This frame holds the motor and the front shaft bearings of a 26 g flapping robot. Datum: the fuselage axis at x 0, y 0; z 0 is the face against a second frame, and z runs to the nose.

- Fuselage: 2 mm square tube from behind, ending at z 1.9. An M1 stud runs on from it to a nut on the nose side.
- Motor: on the nose side, its face no further than z 3.5, axis at (0, -8.4). Three M1.6 screws on an 8.6 mm radius at 30, 150 and 270 degrees. The first two go on into the second frame; the third ends here. A 3.5 mm pinion must pass through.
- Bearings 3 mm outside, 1 mm wide: at (±7.2, -7), z 1.7 to 2.7, 8 N each; at (2.37, -14.07), z 0.5 to 1.5. All enter from behind.
- A 2 mm post is bonded in at (0, -21.6).
- Every tenth of a gram counts. 20 a year.

Glass-filled nylon plate is half as dense as aluminium and can be milled, reamed and tapped without tooling, which suits 20 frames a year.

Material stays only where something is held. The bosses are 3.2 mm thick; the web between them is 1.8 mm, cut to a spider, mostly of 1.2 mm struts, round the motor's 3.8 mm hole. Inside corners are 0.55 mm, for a small cutter.

Bearing seats are reamed to 2.98 mm for a press fit. The crank bearings stop on a 0.5 mm lip, whose 2.3 mm hole keeps it off the inner ring. The wall between a crank seat and its motor screw is 0.57 mm, and 0.37 mm at the seat's lead-in.

The fuselage seat is a blind square, broached to 2.02 mm and 2.1 mm deep, so the tube's end doesn't touch bottom. A pilot hole 0.2 mm deeper takes the chips. The chin screw has its thread in the full 3.2 mm. A fourth, empty seat mirrors the layshaft's.

CAD program (CadQuery, mm):

```python
"""Front frame."""

import math
import cadquery as cq

ROOT_CHORD = 89
WING_TO_TAIL = 98.5
FIXED_CHORD = 26
FLAP_CHORD = 40
TAIL_TOP = FLAP_CHORD + FIXED_CHORD
WING_BOTTOM = TAIL_TOP + WING_TO_TAIL
WING_TOP = WING_BOTTOM + ROOT_CHORD
FUSELAGE_SIDE = 2
FUSELAGE_SEAT, SEAT_MOUTH = 2.02, 2.8  # broached square, a push fit on the tube, and its countersink
STUD_CLEAR = 1.1
INSIDE_R = 0.55  # inside corners of milled plates
MODULE = 0.3
SHIFT = 0.55
MOTOR_TEETH, WHEEL_TEETH, PINION_TEETH, CRANK_TEETH = 9, 32, 8, 48
WHEEL_WIDTH = 1.2
PINION_WIDTH, PINION_HUB = 4.5, 0.2
CRANK_WIDTH, GEAR_GAP = 3, 0.3
HUB_LENGTH = 1
CRANK_SHAFT_LENGTH = 13
BEARING_WIDTH = 1
SEAT_D = 2.98  # reamed, the outer ring is pressed in
LEAD_IN = 0.2
BEARING_LIP_D = 2.3  # the shoulder bears on the outer ring only
CRANK_X, CRANK_Y = MODULE * CRANK_TEETH / 2, -7
MOTOR_Y = -8.4
POST_Y = -21.6
POST_HOLE = 2.02  # reamed
SCREW_CIRCLE_R = 8.6
SCREW_D = 1.6
SCREW_CLEAR = 1.7
FRAME_THICK, RING_THICK = 3.2, 3
WEB_THICK = 1.8
WEB_WIDTH = 1.2
BOSS_R = 2.3
EAR_R = 2.2
GABLE = 0.5, 0.4
LUG_R = 1.8
LIP_THICK = 0.5
FRONT_SEAT_DEPTH = FRAME_THICK - LIP_THICK
SQUARE_DEPTH, CHIP_ROOM = 2.1, 0.2  # the fuselage's blind seat in the front frame
MOTOR_BORE = 3.8
MOTOR_RING_R = 3
END_PLAY = 0.1
SOCKET_WIDTH = 2.8
SPAR = 1  # D section
LUG_ANGLES = 30, 150, 270


def crossing(a, ra, b, rb):
    """The point ra from a and rb from b, on the right of the way from a to b."""
    span = math.dist(a, b)
    turn = math.atan2(b[1] - a[1], b[0] - a[0]) - math.acos((ra**2 + span**2 - rb**2) / (2 * ra * span))
    return a[0] + ra * math.cos(turn), a[1] + ra * math.sin(turn)


def heading(a, b):
    return math.degrees(math.atan2(b[1] - a[1], b[0] - a[0]))


def polar(origin, radius, angle):
    return origin[0] + radius * math.cos(math.radians(angle)), origin[1] + radius * math.sin(math.radians(angle))


def left(point):
    return (-point[0], *point[1:])


CRANK = (CRANK_X, CRANK_Y)
MOTOR = (0, MOTOR_Y)
POST = (0, POST_Y)
LAY = crossing(MOTOR, MODULE * (MOTOR_TEETH + WHEEL_TEETH) / 2, CRANK, MODULE * ((PINION_TEETH + CRANK_TEETH) / 2 + SHIFT))
RIGHT_SCREW, LEFT_SCREW, CHIN_SCREW = (polar(MOTOR, SCREW_CIRCLE_R, angle) for angle in LUG_ANGLES)
FRONT_SPAR_Z = WING_TOP - SPAR / 2
FRONT_PLATE_TOP = FRONT_SPAR_Z - SOCKET_WIDTH / 2
CRANK_GEAR_TOP = FRONT_PLATE_TOP + GEAR_GAP + CRANK_WIDTH
RING_FRAME_Z = CRANK_GEAR_TOP + GEAR_GAP
FRONT_FRAME_Z = RING_FRAME_Z + RING_THICK
PINION_Z = FRONT_PLATE_TOP + END_PLAY + PINION_HUB  # the layshaft floats by the end play at each bearing
WHEEL_Z = PINION_Z + PINION_WIDTH
FRONT_LAY_BEARING_Z = WHEEL_Z + WHEEL_WIDTH + HUB_LENGTH + END_PLAY
LAY_SEAT_DEPTH = FRONT_LAY_BEARING_Z + BEARING_WIDTH - FRONT_FRAME_Z


def bar(a, b, width, height):
    """A bar with round ends from a to b."""
    middle = ((a[0] + b[0]) / 2, (a[1] + b[1]) / 2, 0)
    return cq.Workplane("XY", origin=middle).slot2D(math.dist(a, b) + width, width, heading(a, b)).extrude(height)


def disc(centre, radius, height, seam):
    """A disc with its seam turned to the given angle, where a bar covers it."""
    return cq.Workplane("XY").circle(radius).extrude(height).rotate((0, 0, 0), (0, 0, 1), seam).translate((*centre, 0))


def filleted(outline, thickness, radius=INSIDE_R):
    """The plate below the outline with all its inside corners rounded, as a cutter leaves them."""
    face, corners = cq.Face.makeFromWires(outline), []
    for vertex in face.Vertices():
        at = vertex.Center()
        ways = []
        for edge in face.Edges():
            if (edge.startPoint() - at).Length < 1e-5:
                ways.append(edge.tangentAt(0))
            elif (edge.endPoint() - at).Length < 1e-5:
                ways.append(edge.tangentAt(1) * -1)
        if len(ways) == 2 and (ways[0] + ways[1]).Length > 0.05:
            corners.append(vertex)
    rounded = face.fillet2D(radius, corners)
    return cq.Workplane(obj=cq.Solid.extrudeLinear(rounded, cq.Vector(0, 0, -thickness)))


def led_in_hole(diameter, lead_in=LEAD_IN, depth=CRANK_SHAFT_LENGTH):
    """A hole with a 45 degree lead-in at z = 0, running up from there."""
    r = diameter / 2
    return (
        cq.Workplane("XZ")
        .polyline([(0, 0), (r + lead_in, 0), (r, lead_in), (r, depth), (0, depth)])
        .close()
        .revolve(360, (0, 0), (0, 1))
    )


def fuselage_seat(depth):
    """A square seat, broached from a pilot hole, with its countersink; the tube comes from behind."""
    square = cq.Workplane("XY").rect(FUSELAGE_SEAT, FUSELAGE_SEAT).extrude(depth)
    pilot = cq.Workplane("XY").circle(FUSELAGE_SIDE / 2).extrude(depth + CHIP_ROOM)
    mouth = cq.Solid.makeCone(SEAT_MOUTH / 2, FUSELAGE_SIDE / 2, (SEAT_MOUTH - FUSELAGE_SIDE) / 2)
    return square.union(pilot).union(cq.Workplane(obj=mouth))


def front_frame_pads(height):
    """What stands behind the web: the bearing bosses with their screw lugs, the gable and the chin."""
    chin = bar(LAY, left(LAY), 2 * BOSS_R, height).union(bar((0, LAY[1]), POST, 2 * LUG_R, height))
    pads = filleted(chin.faces(">Z").val().outerWire(), height)
    pads = pads.union(disc((0, 0), BOSS_R, height, 270))
    for side in (tuple, left):
        pads = pads.union(bar(side(CRANK), side(RIGHT_SCREW), 2 * EAR_R, height))
    return pads


def front_frame_web():
    """The spider: a ring round the motor shaft, with struts to the bearings, the gable and the chin."""
    spider = front_frame_pads(FRAME_THICK).union(disc(MOTOR, MOTOR_RING_R, FRAME_THICK, 90))
    for side in (tuple, left):
        for a, b in ((RIGHT_SCREW, GABLE), ((CRANK_X, CRANK_Y + 0.2), MOTOR), (CRANK, (LAY[0] + WEB_WIDTH, LAY[1]))):
            spider = spider.union(bar(side(a), side(b), WEB_WIDTH, FRAME_THICK))
    spider = spider.union(bar((0, 0), MOTOR, WEB_WIDTH, FRAME_THICK))
    spider = spider.union(bar(MOTOR, (0, LAY[1]), 2 * EAR_R, FRAME_THICK))
    face = spider.faces(">Z").val()

    web = filleted(face.outerWire(), WEB_THICK)
    for window in face.innerWires():
        rounded = window.offset2D(-INSIDE_R)[0].offset2D(INSIDE_R)[0]
        opening = cq.Solid.extrudeLinear(cq.Face.makeFromWires(rounded), cq.Vector(0, 0, -WEB_THICK))
        web = web.cut(cq.Workplane(obj=opening))
    return web.pushPoints([MOTOR]).circle(MOTOR_BORE / 2).cutThruAll()


frame = (
    front_frame_web()
    .union(front_frame_pads(FRAME_THICK - WEB_THICK))
    .cut(fuselage_seat(SQUARE_DEPTH))
    .pushPoints([(0, 0)])
    .circle(STUD_CLEAR / 2)
    .cutThruAll()
)
for centre, depth in ((CRANK, FRONT_SEAT_DEPTH), (left(CRANK), FRONT_SEAT_DEPTH), (LAY, LAY_SEAT_DEPTH)):
    frame = frame.pushPoints([centre]).circle(BEARING_LIP_D / 2).cutThruAll()
    frame = frame.cut(led_in_hole(SEAT_D, depth=depth).translate((*centre, 0)))
frame = frame.cut(led_in_hole(SEAT_D, depth=LAY_SEAT_DEPTH).translate((*left(LAY), 0)))  # the spare seat stays blind and empty
frame = frame.pushPoints([RIGHT_SCREW, LEFT_SCREW]).circle(SCREW_CLEAR / 2).cutThruAll()
frame = frame.pushPoints([CHIN_SCREW]).circle(SCREW_D / 2).cutThruAll()  # M1.6
frame = frame.cut(led_in_hole(POST_HOLE).translate((*POST, 0)))

result = frame
```
